Each corner of a welded machine cabinet stands on a levelling foot with an M16 stem, and this part passes the load from the frame to that stem. Take the stem's axis as datum: a post of 60 mm square tube, 3 mm wall, stands centred on it, and two rails of the same tube leave the post at right angles, with their undersides level with the post's end. Nothing may stand out beyond the post's two outer faces, 30 mm from the axis. Machine, liquids and load weigh 8.8 kN and may rest on two feet while it is being levelled, so allow 4.4 kN here. It is used indoors, and 160 are needed a year.

The foot needs a thread right under a hollow post, so the post's end must be closed by something thick enough to tap. I use S235 plate, 15 mm thick, laser-cut and welded to the tubes. The M16 thread is tapped after welding, so that heat does not pull it out of shape.

The thread has about π x 16 x 15 / 2 = 377 mm² in shear, so 4.4 kN gives 12 MPa.

The plate is 120 mm square and deliberately off centre. Two edges are flush with the post's outer faces, 30 mm from the thread. The other two reach 90 mm, which puts 60 mm of plate under each rail. The pad thus ties post and both rails together at the corner, and the joint does not rely on the butt welds alone. The corners have a 3 mm radius.

The model, in FreeCAD:

```python
"""Corner pad."""

import FreeCAD as App
import Part
from FreeCAD import Vector

TUBE = 60
TUBE_R = 3
PAD = 120
PAD_T = 15


def make_corner_pad():
    """Its origin is the thread of the levelling foot, under the post."""
    pad = Part.makeBox(PAD, PAD, PAD_T, Vector(TUBE / 2 - PAD, -TUBE / 2, 0))
    corners = [e for e in pad.Edges if e.BoundBox.ZLength > PAD_T / 2]
    pad = pad.makeFillet(TUBE_R, corners)
    return pad.cut(Part.makeCylinder(16 / 2, PAD_T))


result = make_corner_pad()
Part.show(result)
```
